One design, used at both ends of a floor robot, carries electronics above a swivel caster. Yearly need: 600.

Datum: the base plate's top at the robot's middle; y points to the end served, z up (mm).
- Plate threads M5: x ±136, y 196 and 264.
- Caster and bracket move below, up to z 91 within x ±105.
- Front end: computer, M4 at x ±38, y 178 and 266.
- Rear end: circuit board, M3 at x -111 and 27, y 176 and 268; relay, M4 at (96, 265) and (64, 179).
- Both ends: obstacle sensor with its back at y 309, M4 at x ±45, z 182, and a 9 mm cable gland between them.
- Rear end: charging block with its back at y 309, M4 at x ±14, z 129. Terminal nuts stand out behind it at x ±30, z 95.5 and 134.5. The dock presses with 40 N at z 115.

This is a table over a moving caster, with an upright for whatever looks out of the end. Light loads and many holes suit 2 mm 5052 aluminium, cut by laser and bent.

The section is a hat. Its legs stand 244 mm apart, clear of the caster bracket, and its feet turn outward to the plate threads. The floor's underside is at z 105, which leaves 14 mm above the caster and passes over the lower terminal nuts.

A 120 mm wide upright rises from the floor to z 192, with its outer face at y 309. The dock's 40 N acts only about 9 mm above the floor, so the upright needs no brace. Holes of 14 mm clear the upper terminal nuts, and one of 10 mm passes the sensor's gland.

Lips stiffen the floor's free edges. Every tray has the holes for both ends, so one blank serves front and rear.

CAD program (CadQuery, mm):

```python
"""Tray. One piece serves in front, under the computer, and turned round at the rear, under power board and edge relay."""

import math
import cadquery as cq

CLEAR = {3: 3.4, 4: 4.5, 5: 5.5, 6: 6.6}
SHEET = 2
STANDOFF_D = 4.2
CLINCH = {4: (5.4, 7.9, 2), 5: (6.4, 8.7, 2), 6: (8.7, 11, 4)}  # shank, body, height
SIDES = (1, -1)
WALL = 3
SKIRT_Z = 18
SLOT_Z = 209
CHARGE_Z = 142
STRIP_PITCH = 39
STRIP_SCREW_PITCH = 60
CHARGE_SCREWS = [(-14, 14), (14, 14)]
PLATE_T = 6
PLATE_Z = SKIRT_Z + WALL + PLATE_T
TRAY_Z, TRAY_SPAN, TRAY_FOOT, TRAY_NEAR, TRAY_MIDDLE, TRAY_FAR, TRAY_LIP = 134, 244, 22, 164, 222, 280, 10
TRAY_WALL_Y, TRAY_WALL_W, TRAY_WALL_Z = 309, 120, 219
TRAY_SCREWS = [(136, 196), (136, 264)]
SENSOR_SCREWS = [(-45, SLOT_Z), (45, SLOT_Z)]
COMPUTER_AT = (0, TRAY_MIDDLE)
COMPUTER_SCREWS = [(38, 44)]
POWER_AT = (42, -TRAY_MIDDLE)
POWER_SCREWS = [(69, 46)]
EDGE_RELAY_AT = (-80, -TRAY_MIDDLE)
EDGE_RELAY_SCREWS = [(-16, -43), (16, 43)]
WAY_D = 14
GLAND = (9, 6)


def four(points):
    """Points mirrored into all four quarters."""
    return [(sx * x, sy * y) for x, y in points for sx in SIDES for sy in SIDES]


def moved(points, x, y):
    return [(x + u, y + v) for u, v in points]


def folded(section, points, t):
    """The section of a sheet whose middle runs through the points; each bend has an inner radius of one thickness."""
    for there, course in enumerate((points, points[::-1])):
        path = [cq.Vector(*p) for p in course]
        ways = [(b - a).normalized() for a, b in zip(path, path[1:])]
        beside = [cq.Vector(-w.y, w.x) * (t / 2) for w in ways]
        first, last = path[0] + beside[0], path[-1] + beside[-1]
        section = section.lineTo(first.x, first.y) if there else section.moveTo(first.x, first.y)
        for corner, u, v, n, m in zip(path[1:], ways, ways[1:], beside, beside[1:]):
            back = 1.5 * t * math.tan(u.getAngle(v) / 2)
            start, end = corner - u * back + n, corner + v * back + m
            section = section.lineTo(start.x, start.y).tangentArcPoint((end.x, end.y), relative=False)
        section = section.lineTo(last.x, last.y)
    return section.close()


def fold(plane, points, t, start, end):
    """A bent strip: its section lies in the plane, and it runs from start to end along the plane's normal."""
    return folded(cq.Workplane(plane).workplane(offset=start), points, t).extrude(end - start)


def hat(span, foot, height, t):
    """The middle line of a hat section: span inside its legs, height to its top."""
    half = [(span / 2 + foot, t / 2), (span / 2 + t / 2, t / 2), (span / 2 + t / 2, height - t / 2)]
    return half + [(-u, v) for u, v in half[::-1]]


def holes(points, d, plane="XY", depth=TRAY_Z):
    return cq.Workplane(plane).pushPoints(points).circle(d / 2).extrude(depth, both=True)


STRIP_SCREWS = four([(STRIP_SCREW_PITCH / 2, STRIP_PITCH / 2)])
POWER_FEET, COMPUTER_FEET = moved(four(POWER_SCREWS), *POWER_AT), moved(four(COMPUTER_SCREWS), *COMPUTER_AT)
EDGE_RELAY_FEET = moved(EDGE_RELAY_SCREWS, *EDGE_RELAY_AT)

t, top = SHEET, TRAY_Z - PLATE_Z
floor, flat = top - t / 2, TRAY_SPAN / 2 - 2 * t
wall = cq.Plane.named("XZ", origin=(0, TRAY_WALL_Y, -PLATE_Z))

tray = fold("XZ", hat(TRAY_SPAN, TRAY_FOOT, top, t), t, -TRAY_FAR + t, -TRAY_NEAR - 2 * t)
tray = tray.union(
    fold("YZ", [(TRAY_MIDDLE, floor), (TRAY_NEAR - t / 2, floor), (TRAY_NEAR - t / 2, floor + TRAY_LIP)], t, -flat, flat)
)
tray = tray.union(
    fold("YZ", [(TRAY_MIDDLE, floor), (TRAY_WALL_Y - t / 2, floor), (TRAY_WALL_Y - t / 2, TRAY_WALL_Z - PLATE_Z)], t, -TRAY_WALL_W / 2, TRAY_WALL_W / 2)
)
for start in (-flat, TRAY_WALL_W / 2 + 2 * t):
    tray = tray.union(
        fold("YZ", [(TRAY_MIDDLE, floor), (TRAY_FAR + t / 2, floor), (TRAY_FAR + t / 2, floor + TRAY_LIP)], t, start, start + flat - TRAY_WALL_W / 2 - 2 * t)
    )

tray = (
    tray.cut(holes([(side * x, y) for x, y in TRAY_SCREWS for side in SIDES], CLEAR[6], depth=2 * t))
    .cut(holes([(-x, -y) for x, y in POWER_FEET], STANDOFF_D))
    .cut(holes([(-x, -y) for x, y in EDGE_RELAY_FEET] + COMPUTER_FEET, CLINCH[4][0]))
    .cut(holes(SENSOR_SCREWS + moved(CHARGE_SCREWS, 0, CHARGE_Z), CLEAR[4], wall, 2 * t))
    .cut(holes([(u, CHARGE_Z + v) for u, v in STRIP_SCREWS if v > 0], WAY_D, wall, 2 * t))
    .cut(holes([(0, SLOT_Z)], GLAND[0] + 1, wall, 2 * t))
)

result = tray
```
